A motor's rotor is balanced by drilling metal away at both ends of its magnet core. The core itself may not be drilled, so a ring at each end has to supply that metal.

- Shaft seat: 24.04 mm, steel. The ring must stay tight without a key at up to 120 °C and 1,500 rpm.
- In front, a shaft shoulder lies 5 mm before the core's end, and the ring fills that space. The rear ring is pushed against the core.
- The magnets end 0.1 mm from the ring, between 28 and 33 mm from the axis. Their field must not be short-circuited at the ends.
- The stator's bore is 68 mm; keep within 66 mm diameter.
- Needed: 800 a year.

The ring sits 0.1 mm from the magnets' ends, so steel would lead their field round the end. Aluminium doesn't, and it drills easily. The ring is a plain turned disc, parted from 6061 bar.

The outside is 64 mm. That puts metal far from the axis, where a small hole corrects most, and leaves 2 mm to the stator's bore. It also covers most of the magnets' ends. The thickness is the 5 mm between shoulder and core.

Aluminium grows more than the steel shaft, so the fit is chosen hot. The bore is 23.97 mm, 0.07 mm tight when cold. At 120 °C it loses 24 × 100 × 11.4e-6 = 0.03 mm, and 0.04 mm remains. Chamfers of 0.6 mm lead it onto the shaft from either side.

CAD program (CadQuery, mm):

```python
"""Balance ring."""

import cadquery as cq

LEAD_IN = 0.6
CORE_BORE = 24
RING_D, RING_T, RING_BORE = 64, 5, CORE_BORE - 0.03  # still tight when hot

ring = (
    cq.Workplane("XY")
    .circle(RING_D / 2)
    .circle(RING_BORE / 2)
    .extrude(RING_T)
    .edges("%CIRCLE")
    .chamfer(LEAD_IN)
)

result = ring
```
